We need 1,000 stems a year to guide the diaphragm of a photoresist pump and carry the magnet that reports its stroke. The stem sits on the back of the diaphragm's hub, on an M4 plastic stud 9.5 mm long, and holds a 6 x 8 mm magnet whose middle must lie 14 mm behind the hub, where a sensor beside the stem reads it. At mid-stroke a plastic bush surrounds it from 2.5 to 11.5 mm behind the hub, with a bore of about 7.9 mm once fitted, and the closed end of the guide lies at 21 mm; the stem moves 2.5 mm each way in dry nitrogen, about a million times a year, without grease.

A magnet has to be read through the side of this part, so it is made of non-magnetic 316 stainless steel. It is turned and tapped from bar, which gives a smooth round surface to run in the bush.

The length is the sum of what it holds: 10 mm of M4 thread and an 8 mm magnet pocket make 18 mm. The 9.5 mm stud therefore ends 0.5 mm short of the magnet. Drawn fully back, the stem reaches 18 + 2.5 = 20.5 mm, which also leaves 0.5 mm before the closed end.

The outside is 7.8 mm, about 0.1 mm smaller than the fitted bush. The 6.1 mm pocket leaves a wall of at least 0.7 mm round the magnet, but for 0.55 mm at the very end, where the stem is chamfered. The magnet is glued in.

A milled flat, 0.15 mm deep, runs the whole length. It lets gas in and out of the closed end as the stem moves, through a wider gap than the 0.05 mm round the rest. Both ends are chamfered by 0.3 mm.

The part in FreeCAD (millimetres):

```python
"""Pump stem."""

import FreeCAD as App
import Part
from FreeCAD import Vector

EDGE = 0.3
HUB_STUD_D = 4
STEM_D = 8
STEM_L = 18
STEM_PLAY = 0.2
STEM_FLAT = 0.25
POCKET_PLAY = 0.1
MAGNET_D = 6
MAGNET_T = 8

stem = Part.makeCylinder((STEM_D - STEM_PLAY) / 2, STEM_L)
stem = stem.makeChamfer(EDGE, [e for e in stem.Edges if isinstance(e.Curve, Part.Circle)])

stud_hole = Part.makeCylinder(HUB_STUD_D / 2, STEM_L)
pocket = Part.makeCylinder((MAGNET_D + POCKET_PLAY) / 2, MAGNET_T, Vector(0, 0, STEM_L - MAGNET_T))
stem = stem.cut(stud_hole).cut(pocket)

# a flat lets gas past to the blind end of the guide
flat = Part.makeBox(2 * STEM_D, STEM_D / 2 + STEM_FLAT, STEM_L, Vector(-STEM_D, STEM_D / 2 - STEM_FLAT, 0))
stem = stem.cut(flat)

result = stem.removeSplitter()
Part.show(result)
```
